The forearm of a palletizing robot is a hollow aluminium casting. An opening in its side, left by the foundry core, has to be closed so that it can be opened again. Positions count from the opening's centre.

- Opening: 84 mm across, in a flat machined face 130 mm across.
- Four M6 threads, 14 mm deep, on a 108 mm circle.
- A flat rubber gasket, 1.5 mm thick, lies between; it needs even pressure out to the screws.
- Each screw clamps with about 3.5 kN under a 10 mm head.
- Cables pass outside: stand no more than 30 mm off the face.
- Every gram here loads the elbow drive.
- IP65, dust and water jets; it is in full view.
- 1,000 a year.

Nothing here asks for depth, so a flat disc will do, and with no bends it needs no tool at all: it is laser cut from sheet. Aluminium 5052-H32 suits the casting in wet surroundings and keeps the cover at about 0.1 kg; steel would be nearly three times that.

It is 126 mm across, just inside the 130 mm face, so no edge stands out to catch a cable. Four 6.6 mm holes match the threads. I make it 3 mm thick. Each screw head presses 3.5 kN on 44 mm², which is 79 MPa and well below the sheet's yield stress, so no washers are needed. The screws stand 76 mm apart along the seal, and the sheet has to carry the pressure between them.

With gasket and screw heads it stands about 11 mm off the face. Edges are tumbled, and powder coating gives it the arm's colour.

The part in FreeCAD (millimetres):

```python
"""Forearm cover."""

import math
import FreeCAD as App
import Part
from FreeCAD import Vector

CLEAR = {3: 3.4, 4: 4.5, 5: 5.5, 6: 6.6, 8: 9, 10: 11, 12: 13.5, 16: 17.5, 24: 26}
COVER_THICK = 3
COVER_D = 126
COVER_BOLTS = (6, 4, 108, 16)


def polar(radius, angle):
    return radius * math.cos(math.radians(angle)), radius * math.sin(math.radians(angle))


def circle(count, diameter, start=0.5):
    return [polar(diameter / 2, 360 * (k + start) / count) for k in range(count)]


plate = Part.makeCylinder(COVER_D / 2, COVER_THICK)
holes = [
    Part.makeCylinder(CLEAR[COVER_BOLTS[0]] / 2, COVER_THICK + 2, Vector(x, y, -1))
    for x, y in circle(*COVER_BOLTS[1:3])
]

result = plate.cut(holes)
Part.show(result)
```
